This is the carrying grip of a pool robot, fixed on top of its domed cover. Origin on the floor under the axis of a head that turns on the dome; x runs toward the grip, z up.
- Dome: radius 480 mm, top at z 131.
- Fixing: four 2.9 x 9.5 mm screws from below, at (128, ±68) and (172, ±19), through 2.5 mm cup floors. The cups are 6.6 mm across and 7 mm deep.
- Keep clear: the head, which also turns with its vane laid back, sweeps all within 121 mm of its axis from 3 mm above the dome to z 160, within 140 mm from there to z 180, and within 160 mm above that.
- Nothing beyond x 225.
- A wet hand lifts the full robot here: 95 N upward, anywhere on the grip.
- Chlorinated water and sun. 60,000 a year.

A hand has to get under the grip while the head passes close in front. I set a sloping top plate on three legs and two gussets, all outside the 121 mm sweep and clear of the wider ones above it, on a foot 2.5 mm thick that follows the dome. Only this foot runs inward, under the 3 mm limit.

The top is 3.8 mm thick and rises outward at 13°. Its upper edge is rounded by 1.8 mm for the hand, and the legs run into its underside in 4 mm coves. The fingers pull on the lower edge, and a sharp one with the parting line on it would cut into them at 95 N. So it is rounded by 1.5 mm from x 140 outward, and the parting line runs along the upper end of that radius; the slide draws outward and forms the radius too. It couldn't do so at the front edge, which faces inward and reaches x 137.5 in the middle: that edge stays sharp and carries the parting line.

The worst pull is at the outer edge, x 202. It loads the two outer screws with 95 x (202 - 128) / (172 - 128) = 160 N, or 80 N each. On about 38 mm² of full thread that is 2.1 MPa. The screws bite in four 6.2 mm bosses that fill the cups.

Polypropylene bears chlorine under strain; for the sun it must be a UV-stabilised grade, in black. A single mould slide from behind forms everything between top and foot, so grip, legs and foot are one piece.

The part in CadQuery (millimetres):

```python
"""Wing."""

import math
import cadquery as cq

RIB_DRAFT = 0.6
BOSS_D = 6.2
PILOT_D = 2.3
LEAD_IN = 0.4
DOME_R, DOME_TOP_Z = 480, 131
NOSE_Z = 81
PLATE_T, FIN_T, FIN_Y = 2.5, 2.8, 38
WING_PLATE_PLAN = [(114, 33, 2), (78, 34.5, 1), (78, 41.5, 1), (112, 43, 2), (116, 96, 3), (150, 71, 30), (183, 41, 30), (201, 0, 26)]
WING_PLAN = [(138, 0, 8), (124.5, 39, 2), (133, 45.5, 4), (170, 44, 30), (193, 22, 30), (205, 0, 18)]
WING_FRONT, WING_RISE, WING_T = (128, 156), 13, 3.8  # x, z of its top; degrees
GRIP_EDGE_X, GRIP_EDGE_R = 140, 1.5  # the top's lower edge is rounded from this x outward
OUTER_LEG = [(112.5, 98, 0), (124.5, 157, 0), (152, 163, 0), (167, 96, 0)]
MIDDLE_LEG = [(130, 88, 0), (136.3, 160, 0), (180, 170, 0), (198, 88, 0)]
GUSSET = [(124.5, 38.5), (152, 61)]  # its foot, from the leg outward
GUSSET_TOP_L = 10
WING_SCREWS = [(128, -68), (128, 68), (172, 19), (172, -19)]
PLATE_BOSS_L = 7
LEG_BLEND_R = 4
DECK_Z = 160
FAR = 500


def slope(degrees):
    return math.tan(math.radians(degrees))


def toward(degrees):
    return cq.Vector(math.cos(math.radians(degrees)), math.sin(math.radians(degrees)))


def whole(half):
    """A plan from its +y half."""
    return half + [(x, -y, r) for x, y, r in reversed(half) if y]


def outline(workplane, plan, inset=0):
    """The wire of a plan of (x, y, corner radius); a convex, counterclockwise one can be set in on all sides."""
    points = [cq.Vector(x, y) for x, y, _ in plan]
    corners = []
    for k, point in enumerate(points):
        a = (point - points[k - 1]).normalized()
        b = (points[(k + 1) % len(points)] - point).normalized()
        point = point + cq.Vector(0, 0, 1).cross(a + b) * (inset / (1 + a.dot(b)))
        radius = plan[k][2] and plan[k][2] - inset
        reach = radius * math.tan(a.getAngle(b) / 2)
        corners.append((point - a * reach, point + b * reach))
    wire = workplane.moveTo(corners[0][1].x, corners[0][1].y)
    for start, end in corners[1:] + corners[:1]:
        wire = wire.lineTo(start.x, start.y)
        if (end - start).Length > 1e-6:
            wire = wire.tangentArcPoint((end.x, end.y), relative=False)
    return wire.close()


def prism(plan, z0, z1):
    """A plan raised from z0 to z1."""
    return outline(cq.Workplane("XY", origin=(0, 0, z0)), plan).extrude(z1 - z0)


def peg(x, y, root, tip, d, draft=RIB_DRAFT):
    """A boss or core pin along z, of diameter d at its tip."""
    length = abs(tip - root)
    cone = cq.Solid.makeCone(d / 2 + length * slope(draft), d / 2, length, cq.Vector(x, y, root), cq.Vector(0, 0, tip - root))
    return cq.Workplane(obj=cone)


def beyond(point, normal, inset=0):
    """All that lies past a plane, which is set back by inset."""
    normal = cq.Vector(normal).normalized()
    plane = cq.Plane(origin=cq.Vector(point) - normal * inset, normal=normal)
    return cq.Workplane(plane).rect(2 * FAR, 2 * FAR).extrude(FAR)


def pilot(x, y, mouth, bottom):
    """The hole for a thread-forming screw, with its lead-in."""
    way = math.copysign(1, bottom - mouth)
    lead_in = peg(x, y, mouth, mouth + way * (LEAD_IN + 0.1), PILOT_D - 0.2, 45)
    return peg(x, y, bottom, mouth, PILOT_D, -RIB_DRAFT).union(lead_in)


def dome(inset):
    """The ball of which the cover's top is a part."""
    return cq.Workplane("YZ", origin=(0, 0, DOME_TOP_Z - DOME_R)).sphere(DOME_R - inset)


def dome_z(x, y):
    return DOME_TOP_Z - DOME_R + math.sqrt(DOME_R**2 - x * x - y * y)


def plate_foot(x, y):
    """The height at which a boss stands in its cup."""
    return round(dome_z(x, y) - PLATE_BOSS_L, 1)


def fin(profile, y, x_draft):
    """An upright fin, thinner toward its top and toward +x."""
    top, x = max(z for _, z, _ in profile), max(x for x, _, _ in profile)
    blade = outline(cq.Workplane("XZ", origin=(0, y, 0)), profile).extrude(5, both=True)
    for side in (-1, 1):
        blade = blade.cut(beyond((x, y + side * (FIN_T / 2 - 0.4), top), (slope(x_draft), side, slope(0.55))))
    return blade.edges("not |Y").fillet(1)


def over_wing(depth):
    """All that lies over a plane so far under the wing's top."""
    return beyond((WING_FRONT[0], 0, WING_FRONT[1]), (-slope(WING_RISE), 0, 1), depth)


def leg_blend(profile, y):
    """The cove in which a leg runs out into the wing's underside."""
    plane = cq.Plane(origin=(WING_FRONT[0], y, WING_FRONT[1]), xDir=(1, 0, slope(WING_RISE)), normal=(-slope(WING_RISE), 0, 1))
    back = plane.toLocalCoords(cq.Vector(profile[-2][0], y, profile[-2][1])).x
    leg = [(-10, -1.2, 0), (back - 0.3, -0.75, 0.7), (back - 0.3, 0.75, 0.7), (-10, 1.2, 0)]
    rows = []
    for a in (0, 30, 60, 85):
        level = cq.Workplane(plane).workplane(offset=LEG_BLEND_R * (toward(a).y - 1) + 0.1 - WING_T)
        rows.append(outline(level, leg, -LEG_BLEND_R * (1 - toward(a).x)).val())
    return cq.Workplane(obj=cq.Solid.makeLoft(rows)).intersect(prism(whole(WING_PLAN), NOSE_Z, DECK_Z + 30))


# gusset
(x0, y0), (x1, y1) = GUSSET
way, foot = cq.Vector(x1 - x0, y1 - y0).normalized(), dome_z(x1, y1)
tip = cq.Vector(x0, y0, WING_FRONT[1]) + way * GUSSET_TOP_L
root_z, top_z = NOSE_Z + 15, WING_FRONT[1] + 6
length, thick = (x1 + 3 - x0) / way.x, FIN_T - 0.4
spread = 2 * (top_z - root_z) * slope(RIB_DRAFT)
middle = cq.Vector(x0, y0, root_z) + way * (length / 2)
gusset = (
    cq.Workplane(cq.Plane(origin=middle, xDir=way, normal=(0, 0, 1)))
    .rect(length + spread, thick + spread)
    .workplane(offset=top_z - root_z)
    .rect(length, thick)
    .loft(ruled=True)
    .cut(beyond(tip, way * (tip.z - foot) + cq.Vector(0, 0, (cq.Vector(x1, y1, tip.z) - tip).Length)))
)

# top
wing_normal = cq.Vector(-slope(WING_RISE), 0, 1)
top = (
    prism(whole(WING_PLAN), WING_FRONT[1] - 10, WING_FRONT[1] + 25)
    .cut(over_wing(0))
    .intersect(over_wing(WING_T))
    .faces(cq.selectors.DirectionMinMaxSelector(wing_normal, True))
    .edges()
    .fillet(1.8)
)
outer = beyond((GRIP_EDGE_X, 0, 0), (1, 0, 0))
front = top.cut(outer)  # its lower edge is the parting line and stays sharp, as the slide can't draw a radius there
top = (
    top.intersect(outer)
    .faces(cq.selectors.DirectionMinMaxSelector(wing_normal, False))
    .edges("not <X")
    .fillet(GRIP_EDGE_R)  # for the fingers; the parting line runs along its upper end
    .union(front)
)

# uprights
uprights = (
    fin(OUTER_LEG, FIN_Y, 0.55)
    .union(gusset)
    .mirror("XZ", union=True)
    .union(fin(MIDDLE_LEG, 0, 0.55))
    .cut(over_wing(WING_T / 2))
    .union(top)
    .union(leg_blend(OUTER_LEG, FIN_Y))
    .union(leg_blend(OUTER_LEG, FIN_Y).mirror("XZ"))
    .union(leg_blend(MIDDLE_LEG, 0))
)

# a plate that lies on the cover's dome, with what stands on it and its bosses
plate = (
    prism(whole(WING_PLATE_PLAN), NOSE_Z, DOME_TOP_Z + 5)
    .intersect(dome(-PLATE_T - 0.1))
    .union(uprights)
    .cut(dome(-0.1))
)
for x, y in WING_SCREWS:
    plate = plate.union(peg(x, y, dome_z(x, y) + 1.3, plate_foot(x, y), BOSS_D))
for x, y in WING_SCREWS:
    plate = plate.cut(pilot(x, y, plate_foot(x, y), plate_foot(x, y) + PLATE_BOSS_L + 0.7))

result = plate
```
